A robot shows its state with a glowing oval on its mast, and you are designing the piece that people see glow. It goes from the front into a slot in a 2.5 mm plastic cover and is bonded there.

The slot is a closed band between 32 and 40 mm from a vertical line 178 mm long, and opens forward by 1 degree a side. Small ties cross behind it, flush with the cover's inner face, and stop the piece from falling through. LEDs lie 5.5 mm behind that face and must not show as separate dots. Passing sleeves and cleaning cloths rub over it, indoors. 1,500 a year.

Diffusing acrylic spreads the LEDs' light, and a closed oval band with a constant section moulds easily at this volume.

It is 3 mm deep: 2.5 to fill the cover and 0.5 to stand proud, so that the light also shows from the side. The back has 0.1 mm of play against the slot on each edge, which makes the band 7.8 mm wide there. From that face the edges draw in by 2 degrees toward the front. This lets it leave the mould with the parting line at the back, out of sight, and makes room for adhesive as the slot opens the other way.

The back is flat and rests on the ties, so depth needs no adjusting.

The two front edges, outer and inner, are rounded to 0.4 mm. They stand 0.5 mm proud, and if sharp they would catch sleeves and cloths. The rounding ends 0.1 mm short of the cover's face, so the band keeps its full width in the slot.

The part in CadQuery (millimetres):

```python
"""Light ring, drawn in its place on the robot: the origin is on the floor midway between the drive wheels, Z points up and the ring's front faces -Y."""

import math
import cadquery as cq

COVER_WALL = 2.5
COLUMN = (160, 52)
COLUMN_Y = 225
MAST_FRONT = -COLUMN_Y - COLUMN[1] / 2
OVAL_RISE = 10
HALO_ZS, HALO_R = (890, 1068), (40, 32)
HALO_EDGE_R = 0.4  # less than the ring stands proud


def tan(degrees):
    return math.tan(math.radians(degrees))


def oval(h0, h1, r0, r1):
    """A drafted upright oval from h0 to h1 before the mast's face, its end radius going from r0 to r1."""
    span = HALO_ZS[1] - HALO_ZS[0]
    return (
        cq.Workplane("XZ", origin=(0, MAST_FRONT - h0, sum(HALO_ZS) / 2))
        .slot2D(span + 2 * r0, 2 * r0, 90)
        .workplane(offset=h1 - h0)
        .slot2D(span + 2 * r1, 2 * r1, 90)
        .loft(ruled=True)
    )


def halo(h0, h1, play=0, draft=1):
    """The oval band of the light, from h0 to h1 before the mast's face."""
    lean = (h1 - h0) * tan(draft)
    outer, inner = HALO_R[0] - play, HALO_R[1] + play
    return oval(h0, h1, outer, outer + lean).cut(oval(h0, h1, inner, inner - lean))


def make_light_ring():
    return (
        halo(OVAL_RISE - COVER_WALL, OVAL_RISE + 0.5, 0.1, -2)
        .faces("<Y")
        .edges()
        .fillet(HALO_EDGE_R)  # both front edges, so that sleeves and cloths slide over
    )


result = make_light_ring()
```
